Air valves and optical sensors have to stand off the side of a frame profile, and one bracket should carry either, on its left or its right.

The profile's face is vertical, with a horizontal slot for M6 nuts. The slot is 15 mm above the profile's lower edge, and the bracket should not hang below that edge. The device lies with its flat side against your piece. Its middle is 32 mm out from the profile and level with the slot. Two M4 screws pass through it, 19 mm either side of its middle and 9 mm above it.

The devices weigh under 0.5 kg, but someone will pull on a hose: allow 100 N sideways at the device's middle. The site is dusty and indoors. The total is 240 a year.

Stock aluminium angle already has the right shape, so the bracket is a 30 mm slice of it, sawn off, drilled and tapped in a jig. The 30 mm reaches 15 mm below the slot, level with the profile's edge.

The foot is 50 mm long and takes two M6 screws, 20 and 40 mm from the leg's outer face. Two screws in one slot stop it from turning. The leg stands out 60 mm.

It has four M4 threads, at 13 and 51 mm from the profile and 9 mm above and below the middle. A device uses only the upper two. Turned over for the other hand, the bracket offers the other pair.

The angle is 8 mm thick, which gives the M4 threads two diameters of depth. A pull of 100 N acts 24 mm above the foot and bends the leg with 2.4 N m, or 8 MPa. Anodising finishes it.

The part in CadQuery (millimetres):

```python
"""Valve bracket. A slice of angle: the foot lies on z = 0 and reaches to +y; the leg's outer face is y = 0.

z = 0 is the profile's face and z points out from it; y runs along the slot, and x is upright, with x = 0 at the slot's middle.
"""

import cadquery as cq

CLEARANCE = {3: 3.4, 4: 4.5, 5: 5.5, 6: 6.6, 8: 9, 10: 11, 12: 13.5}
VALVE_OUT = 32
VALVE_SCREW = (19, 9)
ANGLE_T, ANGLE_W, ANGLE_FOOT, ANGLE_LEG, ANGLE_HOLES = 8, 30, 50, 60, (20, 40)

ANGLE_TAPS = [(a * VALVE_SCREW[1], VALVE_OUT + b * VALVE_SCREW[0]) for a in (-1, 1) for b in (-1, 1)]

part = (
    cq.Workplane("YZ")
    .polyline([
        (0, 0),
        (ANGLE_FOOT, 0),
        (ANGLE_FOOT, ANGLE_T),
        (ANGLE_T, ANGLE_T),
        (ANGLE_T, ANGLE_LEG),
        (0, ANGLE_LEG),
    ])
    .close()
    .extrude(ANGLE_W / 2, both=True)
)
part = (
    part.copyWorkplane(cq.Workplane("XY"))
    .pushPoints([(0, y) for y in ANGLE_HOLES])
    .circle(CLEARANCE[6] / 2)
    .cutBlind(ANGLE_T)
)
part = (
    part.copyWorkplane(cq.Workplane("XZ"))
    .pushPoints(ANGLE_TAPS)
    .circle(4 / 2)
    .cutBlind(-ANGLE_T)
)

result = part
```
